- Body of a screw-capped staining jar; 50,000 a year, at low cost.
- Holds five microscope slides, or ten back to back, upright and apart: 75 to 76.2 x 25 to 26 x 1 to 1.2 mm. Gloved fingers lift them out.
- At most 40 ml covers 50 mm of five slides.
- Heights from the rim, where the cap's stop lands (ring 46.9 to 49.7 mm across):
  - cap thread 50.5 x 2, two starts, right-hand, 0.9 deep; skirt ends 6 below
  - cap's flexible lip, 44.75 across, reaches 3 below; bend it in by 0.15 a side, starting 0.5 or more before the stop
  - slides may end 8.2 above.
- Rim 90 to 113 mm above the bench; width at most 65; mass at most 60 g.
- Filled and capped (cap 9 g), recovers from a 20 degree tilt.
- Cap torque to 2 N m, held by hand.
- Stains, ethanol, bleach; 121 °C for 20 minutes, always with the cap off, as the shut jar has no vent.

Heat, reagents and cost point to injection-moulded polypropylene. I set the floor 68 mm below the rim, so a 76 mm slide stands 8 mm proud for the fingers. A nearly square well, 27 by 28 mm, wastes little stain.

Slots are 2.6 mm wide for a 2.4 mm pair, at 5.3 pitch so that centred slides stay apart when they lean. That makes dividers 2.7 thick, and walls of 4 to 4.5 behind them keep sink down. Their flanks fall away by 5 degrees to touch only slide edges. Funnels lead each slide in.

The square outside keeps the walls even and gives a grip against cap torque. A 58.5 mm foot provides the stability. The column is cored below the 4 mm floor, which saves about 18 g; the central sprue there is drilled back to a stub.

The mouth tapers by 10 degrees a side, so the cap's lip touches 0.85 mm before the stop. It is also wide enough for the well's core to draw through.

The model, in build123d:

```python
"""Jar, upright: z = 0 is the bench, and the rim, from which the brief measures, is at z = 98.6."""

from math import radians, tan
from build123d import *

DRAFT = 0.5  # degrees, on ribs and cores
SLIDE_L = 76
SLIDE_PROUD = 8
WALL, PLAIN_WALL, SLOT_WALL = 2.5, 3.5, 4.5  # of the foot, and the rise from the neck's edge to the sill, which makes the shoulder 3 thick; of the well's plain sides; behind the slots, at most
FOOT_D, FOOT_H, FOOT_FLAT_D, FOOT_BLEND = 58.5, 5.4, 38, 0.8
FOOT_RIM_H, FOOT_RIM_R, FOOT_EDGE = 1.4, 1.5, 0.5
COLUMN_LOW, COLUMN_HIGH, CORNER_R = 33.5, 38, 4.5  # across flats at the bench and at the neck
NECK_Z = 91.5
SHOULDER_SLOPE = 10  # degrees: it drains, and draws from the side halves of the mould
SILL_Z, SILL_R = NECK_Z + WALL, 0.6  # where the shoulder meets the mouth
RIM_Z, MOUTH_D, SEAT_ANGLE = 98.6, 45.4, 10  # the mouth is the taper seat of the seal
FLOOR_Z, FLOOR_T, FLOOR_R = RIM_Z + SLIDE_PROUD - SLIDE_L, 4, 0.4  # the floor is thick enough to feed the well's walls
POCKET_W, POCKET_R = 29.4, 1.2  # cores out the column under the floor
GATE_Z, GATE_D = FLOOR_Z - FLOOR_T, 5.5  # root of the sprue
STUB_H, SPRUE_DRILL = 1.8, 6  # the drill's point ends in a stub, at the underside of the floor
SLOTS, SLOT_PITCH, SLOT_W, SLOT_R = 5, 5.3, 2.6, 0.5
SLOT_SPAN, GUIDE_H = 27, 28  # between slot bottoms: 27 at the floor, 27.5 at this height above it; from there they open with the column
RIB_GAP, RIB_R, RIB_RELIEF = 18, 1, 5  # the dividers' flanks fall away by 5 degrees, so that they touch only a slide's edges
SPACER_GAP, SPACER_T = 21.4, 1.6  # spacers bear beside the outer slides' 22 wide sample field; a ramp leads up to each
FUNNEL_Z, FUNNEL_L, FUNNEL_ANGLE = 89.5, 28, 30  # lead-in of each slot
THREAD_D = 50.5
THREAD_DEPTH = 0.9
LEAD_IN = 0.4
THREAD_TOP = RIM_Z - LEAD_IN
ON_BASE = (Align.CENTER, Align.CENTER, Align.MIN)


def slope(degrees):
    return tan(radians(degrees))


def column_width(z):
    return COLUMN_LOW + (COLUMN_HIGH - COLUMN_LOW) * z / NECK_Z


def seat_radius(z):
    return MOUTH_D / 2 - (RIM_Z - z) * slope(SEAT_ANGLE)


def well_plan(z):
    """The well at height z: dividers on the slotted walls and spacers on the plain ones, all rounded at root and nose."""
    lean = (z - FLOOR_Z) * slope(DRAFT)
    bottom, plain = max(SLOT_SPAN / 2 + lean, column_width(z) / 2 - SLOT_WALL), column_width(z) / 2 - PLAIN_WALL
    root = SLOT_PITCH - SLOT_W - 2 * lean + (2 * bottom - SLOT_SPAN) * slope(RIB_RELIEF)
    guide = ((SLOTS - 1) * SLOT_PITCH + SLOT_W) / 2 + lean
    ramp, back = SPACER_GAP / 2 + lean / 2, SPACER_GAP / 2 + SPACER_T - lean
    with BuildSketch() as plan:
        Rectangle(2 * bottom, 2 * plain)
        with PolarLocations(bottom, 2), GridLocations(0, SLOT_PITCH, 1, SLOTS - 1):
            Trapezoid(root, bottom - RIB_GAP / 2 - lean, 90 - RIB_RELIEF, rotation=90, align=(Align.CENTER, Align.MIN), mode=Mode.SUBTRACT)
        for x, y in [(1, 1), (-1, 1), (-1, -1), (1, -1)]:
            spacer = [(ramp + guide - plain, plain), (ramp, guide), (back, guide), (back, plain)]
            Polygon([(x * u, y * v) for u, v in spacer[::x * y]], align=None, mode=Mode.SUBTRACT)
        fillet([v for v in plan.vertices() if abs(v.X) < bottom - SLOT_R and abs(v.Y) < plain - SLOT_R], RIB_R - lean)
        fillet([v for v in plan.vertices() if abs(v.X) > bottom - SLOT_R or abs(v.Y) > plain - SLOT_R], SLOT_R)
    return plan.sketch


foot_r, flat_r, neck_r, sill_r = FOOT_D / 2, FOOT_FLAT_D / 2, THREAD_D / 2, seat_radius(SILL_Z)
cone = slope(SHOULDER_SLOPE)
with BuildPart() as jar:
    # Convex foot
    with BuildSketch(Plane.XZ) as foot:
        with BuildLine():
            Polyline((flat_r, FOOT_H), (0, FOOT_H), (0, 0), (foot_r, 0), (foot_r, FOOT_RIM_H))
            TangentArc((flat_r, FOOT_H), (foot_r, FOOT_RIM_H), tangent=(1, 0))
        make_face()
        fillet(foot.vertices().sort_by_distance((foot_r, FOOT_RIM_H))[0], FOOT_RIM_R)
        fillet(foot.vertices().sort_by_distance((foot_r, 0))[0], FOOT_EDGE)
    revolve()

    # Tapered square column, blended into the foot
    for z in (FOOT_EDGE, NECK_Z):
        with BuildSketch(Plane.XY.offset(z)):
            RectangleRounded(column_width(z), column_width(z), CORNER_R)
    loft()
    fillet([e for e in jar.edges(Select.NEW) if FOOT_H / 2 < e.center().Z < 2 * FOOT_H], FOOT_BLEND)

    # Shoulder and neck
    with BuildSketch(Plane.XZ):
        Polygon((0, NECK_Z - neck_r * cone), (neck_r, NECK_Z), (neck_r, THREAD_TOP), (neck_r - THREAD_DEPTH, RIM_Z), (0, RIM_Z), align=None)
    revolve()

    # Mouth, with a shoulder that drains into the well
    with BuildSketch(Plane.XZ) as mouth:
        Polygon((0, SILL_Z - sill_r * cone), (sill_r, SILL_Z), (MOUTH_D / 2, RIM_Z), (0, RIM_Z), align=None)
        fillet(mouth.vertices().sort_by_distance((sill_r, SILL_Z))[0], SILL_R)
    revolve(mode=Mode.SUBTRACT)

    # Well
    with BuildPart(mode=Mode.SUBTRACT) as well:
        for z in (FLOOR_Z, FLOOR_Z + GUIDE_H, SILL_Z):
            with BuildSketch(Plane.XY.offset(z)):
                add(well_plan(z))
        loft(ruled=True)
        fillet(well.edges().group_by(Axis.Z)[0], FLOOR_R)

    # Funnels over the slots, which meet in a ridge along each divider
    with BuildSketch(Plane.XY.offset(FUNNEL_Z)), GridLocations(0, SLOT_PITCH, 1, SLOTS):
        RectangleRounded(FUNNEL_L, SLOT_W, SLOT_R)
    extrude(amount=SILL_Z - FUNNEL_Z, taper=-FUNNEL_ANGLE, mode=Mode.SUBTRACT)

    # Hollow under the foot, which leaves a standing rim
    with BuildSketch(Plane.XZ):
        with BuildLine():
            Polyline((flat_r, FOOT_H - WALL), (0, FOOT_H - WALL), (0, 0), (foot_r - WALL, 0))
            TangentArc((flat_r, FOOT_H - WALL), (foot_r - WALL, 0), tangent=(1, 0))
        make_face()
    revolve(mode=Mode.SUBTRACT)

    # Pocket under the floor
    with BuildPart(mode=Mode.SUBTRACT) as pocket:
        with BuildSketch():
            RectangleRounded(POCKET_W, POCKET_W, CORNER_R - WALL)
        extrude(amount=GATE_Z, taper=DRAFT)
        fillet(pocket.edges().group_by(Axis.Z)[-1], POCKET_R)

    # Stub of the sprue, cupped by the drill
    with Locations((0, 0, GATE_Z - STUB_H)):
        Cylinder(GATE_D / 2, STUB_H, align=ON_BASE)
        Cone(SPRUE_DRILL / 2, 0, STUB_H, align=ON_BASE, mode=Mode.SUBTRACT)

result = jar.part
```
